When a pool cleaner meets a wall, this wheel should touch first and roll the 208 mm wide head along it without marking a vinyl liner. It turns on an axis leaning 29 degrees forward, above an arm with a flat top; its hub is 22 mm in diameter with a 27 mm flange at the upper end and a 0.4 mm barb at the lower, 14 mm apart, and the hub's lower end stands 25 mm above the arm. A smaller wheel below reaches 35 mm ahead of the point where the axis is 6 mm above the arm, the push is up to 5.7 N in chlorinated water and sun, and 6,000 are needed each year.

At 202 mm across, the wheel covers nearly the whole width of the head, and its rim reaches 101 x cos 29° = 88 mm ahead, well past the wheel below. TPU is soft on a liner and survives knocks; it is injection moulded in one piece, tread included.

The hub sits high, but a rim at that height would lean far above the arm. So the middle is a raised dish: a 36 mm tower grips the hub, and the disc outside it drops to run close above the arm. Three ribs stiffen the dish between its three windows.

The disc is only 3.2 mm thick, with a 6.4 mm rim. Twelve 29 mm holes let water through and save about 30 g at the very front, yet leave 12 mm between them. The bore is 21.6 mm, a light squeeze on the hub, with a recess for the barb.

CAD program (FreeCAD, mm):

```python
"""Nose wheel. It turns on z, with the hub's flange up; z = 0 is the middle of the disc, 6 mm above the arm's flat top."""

import math
import FreeCAD as App
import Part
from FreeCAD import Vector

HUB_D, HUB_L, HUB_FLANGE_D, HUB_FLANGE_T = 22, 17, 27, 1.5
HUB_BARB = 0.4
NOSE_R = 101
NOSE_HOLES = 12
NOSE_HOLE_D = 29
NOSE_HOLE_R = 80
NOSE_HUB_TOP, NOSE_TOWER_D = 36, 36
NOSE_WINDOW_R, NOSE_WINDOW_W, NOSE_WINDOW_ARC, NOSE_RIB_TURN = 35, 23, 42, 63


def polar(r, angle, z=0):
    return Vector(r * math.cos(math.radians(angle)), r * math.sin(math.radians(angle)), z)


def section(points):
    """The half section (radius, z) of a round form on the z axis; a third number rounds that corner."""
    corners = [Vector(p[0], 0, p[1]) for p in points]
    pieces = []
    for i, p in enumerate(points):
        corner = corners[i]
        if len(p) == 2:
            pieces.append([corner])
            continue
        u = (corners[i - 1] - corner).normalize()
        v = (corners[(i + 1) % len(corners)] - corner).normalize()
        half = u.getAngle(v) / 2
        setback = p[2] / math.tan(half)
        middle = (u + v).normalize() * (p[2] / math.sin(half) - p[2])
        pieces.append([corner + u * setback, corner + middle, corner + v * setback])
    edges = []
    for i, piece in enumerate(pieces):
        edges.append(Part.LineSegment(pieces[i - 1][-1], piece[0]).toShape())
        if len(piece) == 3:
            edges.append(Part.Arc(*piece).toShape())
    return Part.Face(Part.Wire(edges))


def barb_recess(z):
    """The corners of the wheel's bore round the barb of a hub whose lower end is at z."""
    r = HUB_D / 2
    return [(r - 0.2, z + HUB_FLANGE_T), (r + HUB_BARB + 0.2, z + HUB_FLANGE_T), (r + HUB_BARB + 0.3, z)]


def arc_slot(r, width, start, end, z):
    """A slot with round ends along an arc about the z axis."""
    inner, outer, middle = r - width / 2, r + width / 2, (start + end) / 2
    start_tip = polar(r, start, z) - polar(width / 2, start + 90)
    end_tip = polar(r, end, z) + polar(width / 2, end + 90)
    return Part.Face(Part.Wire([
        Part.Arc(polar(outer, start, z), polar(outer, middle, z), polar(outer, end, z)).toShape(),
        Part.Arc(polar(outer, end, z), end_tip, polar(inner, end, z)).toShape(),
        Part.Arc(polar(inner, end, z), polar(inner, middle, z), polar(inner, start, z)).toShape(),
        Part.Arc(polar(inner, start, z), start_tip, polar(outer, start, z)).toShape(),
    ]))


tower, bore, face = NOSE_TOWER_D / 2, HUB_D / 2 - 0.2, NOSE_HUB_TOP - HUB_FLANGE_T
hub_z = NOSE_HUB_TOP - HUB_L
wheel = section([(bore, face), (HUB_FLANGE_D / 2 + 0.4, face), (HUB_FLANGE_D / 2 + 0.5, NOSE_HUB_TOP), (tower - 0.5, NOSE_HUB_TOP, 1.5), (tower + 0.5, 15, 2),
                 (48, 12, 6), (58, 1.6, 4), (NOSE_R - 4.6, 1.6), (NOSE_R - 4, 3.2, 0.8), (NOSE_R - 0.1, 3.2, 2), (NOSE_R, 0), (NOSE_R - 0.1, -3.2, 2),
                 (NOSE_R - 4, -3.2, 0.8), (NOSE_R - 4.6, -1.6), (56.6, -1.6, 7), (46.6, 8.9, 3), (tower - 3, 12), (tower - 3.4, hub_z), *barb_recess(hub_z)[::-1]])
wheel = wheel.revolve(Vector(0, 0, 0), Vector(0, 0, 1), 360)

cutters = [Part.makeCylinder(NOSE_HOLE_D / 2, 25, polar(NOSE_HOLE_R, 360 / NOSE_HOLES * k, -5)) for k in range(NOSE_HOLES)]
for k in range(3):
    start = NOSE_RIB_TURN + 60 + 120 * k - NOSE_WINDOW_ARC / 2
    slot = arc_slot(NOSE_WINDOW_R, NOSE_WINDOW_W, start, start + NOSE_WINDOW_ARC, -5)
    cutters.append(slot.extrude(Vector(0, 0, 25)))
wheel = wheel.cut(cutters)

rib = Part.makeLoft([Part.makePolygon([Vector(r, -1.8, z - 1), Vector(r, 1.8, z - 1), Vector(r, 1.2, top), Vector(r, -1.2, top), Vector(r, -1.8, z - 1)])
                     for r, z, top in ((tower - 1, 15, 24), (47, 11.4, 13.2))], True, True)
ribs = [rib.rotated(Vector(0, 0, 0), Vector(0, 0, 1), NOSE_RIB_TURN + 120 * k) for k in range(3)]

result = wheel.multiFuse(ribs).removeSplitter()
Part.show(result)
```
